A robot's lifting shaft needs a stop near each end, so that it cannot run out of its nuts.

- Shaft: 16 mm diameter, hardened, hollow with an 11 mm bore. It may be grooved up to 0.4 mm deep.
- One stop lies flush with the shaft's upper end. The other lies 30 to 40 mm from the lower end, above the gripper.
- Each strikes a urethane buffer of 34 mm outside and 18 mm inside diameter with its inward face.
- Blow: about 4 kN along the shaft, estimated.
- The upper stop sinks into a plastic turret of 38 mm inside diameter.
- Both stops are in plain sight and are handled during service. Bare metal must not rust.
- Two per robot, so 600 a year.

The collar covers the buffer's full 34 mm and leaves 2 mm around it in the turret. It is 10 mm thick and turned from 303 stainless, which machines easily and needs no coating that could chip.

A 1.5 mm slit and an M4 cross screw clamp it without play. The screw pulls with about 3 kN, and friction turns that into only 1 to 2 kN of hold along the shaft. The clamp alone would slip under the 4 kN blow. A 16 mm circlip in a shaft groove therefore backs the collar on its outward side. It lies in a recess of 24 mm diameter and 2.2 mm depth, so nothing stands out at the shaft's end.

The screw's head sinks into a slot 7.5 mm wide, within the collar's thickness. Both stops use the same part, turned over.

The model, in build123d:

```python
"""Stop collar."""

from build123d import *

LEAD_IN = 0.5
CLEARANCE = {3: 3.4, 4: 4.5, 5: 5.5, 8: 9}
COUNTERBORE = {3: 6, 4: 7.5, 5: 9.5}
QUILL_D = 16
COLLAR_D, COLLAR_T, COLLAR_SLIT, COLLAR_SCREW_X, COLLAR_SEAT, COLLAR_RECESS = 34, 10, 1.5, 11.8, 3.75, 6
EXTERNAL_CIRCLIP_T = 1  # ring thickness
CLIP_EDGE = 1.2
CLIP_RECESS_D, CLIP_RECESS_DEPTH = 24, EXTERNAL_CIRCLIP_T + CLIP_EDGE
UP, DOWN = (Align.CENTER, Align.CENTER, Align.MIN), (Align.CENTER, Align.CENTER, Align.MAX)
FLIP = Rot(180, 0, 0)


def half_section(points):
    """A closed outline of (radius, z) points, to be revolved."""
    with BuildSketch(Plane.XZ) as section:
        Polygon(*points, align=None)
    return section.sketch


def level(z, up=True):
    """The place from which holes go down, or up, at this height."""
    return Pos(0, 0, z) if up else Pos(0, 0, z) * FLIP


def holes(points, z, diameter, depth, up=True, on=Location()):
    with Locations(*[on * Pos(x, y) * level(z, up) for x, y in points]):
        Cylinder(diameter / 2, depth, align=DOWN, mode=Mode.SUBTRACT)


def collar_outline():
    """The circlip lies sunk in the face on z = 0; the other face strikes the buffer."""
    bore, r, recess, top = QUILL_D / 2, COLLAR_D / 2, CLIP_RECESS_D / 2, COLLAR_T
    return [(recess, 0), (r - LEAD_IN, 0), (r, LEAD_IN), (r, top - LEAD_IN), (r - LEAD_IN, top), (bore + LEAD_IN, top), (bore, top - LEAD_IN), (bore, CLIP_RECESS_DEPTH), (recess, CLIP_RECESS_DEPTH)]


across = Rot(-90, 0, 0)
with BuildPart() as collar:
    revolve(half_section(collar_outline()), Axis.Z)
    with Locations((COLLAR_D / 2, 0, 0)):
        Box(COLLAR_D, COLLAR_SLIT, COLLAR_T, align=UP, mode=Mode.SUBTRACT)
    screw = [(COLLAR_SCREW_X, -COLLAR_T / 2)]
    holes(screw, 0, 4, COLLAR_D, on=across)
    holes(screw, 0, CLEARANCE[4], COLLAR_D, up=False, on=across)
    with BuildSketch(Plane.XZ.offset(-COLLAR_SEAT)):
        with Locations((COLLAR_SCREW_X + COLLAR_RECESS / 2, COLLAR_T / 2)):
            SlotCenterToCenter(COLLAR_RECESS, COUNTERBORE[4])
    extrude(amount=-COLLAR_D, mode=Mode.SUBTRACT)

result = collar.part
```
